- Carries the type, supply and load data of an industrial robot, to be read for the machine's whole life.
- Datum: the centre of four M3 threads, 49 across by 97 high and 6 deep, in the flat side of the robot's base box.
- The box's rear edge is 31 from the datum, and its top edge 69 above.
- The side leans by 1° but is flat.
- No load; it is wiped with solvent now and then.
- Oil mist and dust, indoors.
- 400 a year.

The holes and the box's rear edge set the outline. At 58 by 106 mm the plate has 4.5 mm from each hole's centre to its edges and stops 2 mm short of the box's rear edge. Between the upper and lower screw heads about 90 mm of height stay free for the data.

With no load to carry and a flat wall behind it, 1 mm is thick enough. The 5052 sheet resists oil and solvent. Screws rather than glue hold it, as oil creeps under an adhesive.

Outline, 2 mm corners and four 3.4 mm holes are cut by laser in one go, so 400 a year need no press tool. Tumbling takes off the burrs.

Type, supply and load data are engraved 0.2 mm deep after tumbling; printed ink could come off with the solvent. They read: four-axis palletizing robot; 220 V, 15 A, 3 kW; 10 kg at 1510 mm. The capitals are about 3.5 mm high, and 0.8 mm of sheet stays under them. Below the four lines about 40 mm of height stay free for serial number and year, which differ from robot to robot.

CAD program (build123d, mm):

```python
"""Rating plate. The brief's datum lies at (261, 129, 0); x runs toward the box's rear edge, y up and z out of the box's side."""

import math
from typing import NamedTuple
from build123d import *

STOCK = 3
LEAD_IN = 0.5
GASKET_SEAT = 1.35
PITCH = {3: 0.5, 4: 0.7, 5: 0.8, 6: 1, 8: 1.25, 10: 1.5, 12: 1.75, 14: 2}
CLEARANCE = {3: 3.4, 4: 4.5, 5: 5.5, 6: 6.6, 8: 9, 10: 11, 12: 13.5, 14: 15.5}
RATING_AT, RATING_SIZE = (261, 129), (58, 106)
RATING_DATA = ["Four-axis", "palletizing robot", "220 V  15 A  3 kW", "10 kg at 1510 mm"]  # type, supply, and load at full reach
LETTER, FIRST_LINE, LINE_APART, ENGRAVED = 5, 30, 10, 0.2  # font size; the first line's height above the datum; pitch; depth


def polar(radius, angle, about=(0, 0)):
    return about[0] + radius * math.cos(math.radians(angle)), about[1] + radius * math.sin(math.radians(angle))


def corners_of(wide, high, about=(0, 0)):
    return [(about[0] + i * wide / 2, about[1] + j * high / 2) for i in (-1, 1) for j in (-1, 1)]


class Bore(NamedTuple):
    """A flat-bottomed round cut, or a round face if its depth is 0. "above": metal over the face; "cored": the hole that is there before."""
    on: Plane
    d: float
    depth: float = 0
    above: float = 0
    cored: float = 0
    fit: bool = False
    spots: list = [(0, 0)]


class Flat(NamedTuple):
    """A milled rectangle about the face's origin."""
    on: Plane
    wide: float
    high: float
    above: float = STOCK + 1
    corner: float = 10


class Slot(NamedTuple):
    """One pass of an end mill along the face's x, between the centres of its ends."""
    on: Plane
    long: float
    width: float
    above: float


class Groove(NamedTuple):
    """The seat of a gasket: a rounded rectangle about the face's origin, by its middle line."""
    on: Plane
    wide: float
    high: float
    corner: float = 8
    width: float = 4

    def rim(self, out):
        return self.wide + 2 * out, self.high + 2 * out, self.corner + out

    def ring(self, width):
        return Face(rounded(*self.rim(width / 2)).outer_wire(), [rounded(*self.rim(-width / 2)).outer_wire()])


def turned(profile, on=Plane.XY):
    """A solid of revolution about the face's normal, from corners (radius, z) or (radius, z, fillet)."""
    with BuildPart() as part:
        with BuildSketch(Plane.XZ):
            add(outline(profile))
        revolve(axis=Axis.Z)
    return part.part.moved(on.location)


def outline(corners):
    """A face from corners (x, y) or (x, y, fillet)."""
    with BuildSketch() as sketch:
        with BuildLine():
            Polyline([c[:2] for c in corners], close=True)
        make_face()
        for c in corners:
            if len(c) > 2:
                fillet(sketch.vertices().sort_by_distance((*c[:2], 0))[0], c[2])
    return sketch.face()


def belt(wheels, inset=0):
    """The face inside a belt that runs anticlockwise round wheels (x, y, radius); a negative radius presses it in."""
    wheels, runs, edges = [(x, y, r - inset) for x, y, r in wheels], [], []
    for a, b in zip(wheels, wheels[1:] + wheels[:1]):
        side = math.degrees(math.atan2(b[1] - a[1], b[0] - a[0]) - math.acos((a[2] - b[2]) / math.dist(a[:2], b[:2])))
        runs.append((Vector(polar(a[2], side, a)), Vector(polar(b[2], side, b))))
    for (start, end), (after, _) in zip(runs, runs[1:] + runs[:1]):
        edges += [Edge.make_line(start, end), Edge.make_tangent_arc(end, end - start, after)]
    return Face(Wire(edges))


def prism(shape, start, end, taper=0, on=Plane.XY):
    """The face drawn from start to end along a plane's normal, narrowing by taper."""
    if not taper:
        return Solid.extrude(shape, (0, 0, end - start)).moved(on.location * Pos(0, 0, start))
    rim = shape.outer_wire()
    drawn = rim.offset_2d(-abs(end - start) * math.tan(math.radians(taper)), kind=Kind.INTERSECTION)
    return Solid.make_loft([rim.moved(Pos(0, 0, start)), drawn.moved(Pos(0, 0, end))], ruled=True).moved(on.location)


def rounded(wide, high, corner, at=(0, 0)):
    return belt([(at[0] + i * (wide / 2 - corner), at[1] + j * (high / 2 - corner), corner) for i, j in ((1, 1), (-1, 1), (-1, -1), (1, -1))])


def cutter(feature):
    """The room that one machined feature takes, on its face's origin."""
    if isinstance(feature, Flat):
        return prism(rounded(feature.wide, feature.high, feature.corner), 0, feature.above)
    if isinstance(feature, Slot):
        return prism(belt([(way * feature.long / 2, 0, feature.width / 2) for way in (1, -1)]), 0, feature.above + 1)
    if isinstance(feature, Groove):
        return prism(feature.ring(feature.width), -GASKET_SEAT, 0)
    r, depth = feature.d / 2, feature.depth
    if isinstance(feature, Bore):
        mouth = [(r, -LEAD_IN), (r + LEAD_IN, 0)] if feature.fit else [(r, feature.above)]
        return turned([(0, -depth), (r, -depth), *mouth, (0, mouth[-1][1])])
    core = r - (feature.pitch or PITCH[feature.d]) / 2 if feature.tap else r
    if feature.through and feature.tap in (0, depth):
        return turned([(0, -depth), (r, -depth), (r, 0), (0, 0)])
    thread = [(core, -feature.tap), (r, -feature.tap)] if feature.tap else []
    return turned([(0, -depth - (not feature.through) * core * math.tan(math.radians(20))), (core, -depth), *thread, (r, 0), (0, 0)])


def machine(*features):
    """Cuts the features from the part that is being built."""
    for feature in features:
        tool = cutter(feature)
        add([tool.moved(feature.on.location * Pos(*spot)) for spot in ([(0, 0)] if isinstance(feature, (Flat, Slot, Groove)) else feature.spots)], mode=Mode.SUBTRACT)


RATING_SCREWS = corners_of(RATING_SIZE[0] - 9, RATING_SIZE[1] - 9, RATING_AT)


class Plate(NamedTuple):
    size: tuple
    thick: float
    corner: float
    holes: list = []
    cuts: dict = {}
    windows: list = []
    at: tuple = (0, 0)


RATING_PLATE = Plate(RATING_SIZE, 1, 2, [(CLEARANCE[3], RATING_SCREWS)], at=RATING_AT)
plate = RATING_PLATE

with BuildPart() as part:
    with BuildSketch():
        with Locations(plate.at):
            Circle(plate.corner) if 2 * plate.corner == plate.size[0] else RectangleRounded(*plate.size, plate.corner)
        for wide, high, at in plate.windows:
            with Locations(at):
                RectangleRounded(wide, high, 3, mode=Mode.SUBTRACT)
        for d, spots in plate.holes:
            with Locations(*spots):
                Circle(d / 2, mode=Mode.SUBTRACT)
    extrude(amount=plate.thick)
    machine(*plate.cuts.values())
    # The data, engraved in the outer face
    with BuildSketch(Plane.XY.offset(plate.thick)):
        for k, line in enumerate(RATING_DATA):
            with Locations((plate.at[0], plate.at[1] + FIRST_LINE - k * LINE_APART)):
                Text(line, LETTER)
    extrude(amount=-ENGRAVED, mode=Mode.SUBTRACT)

result = part.part
```
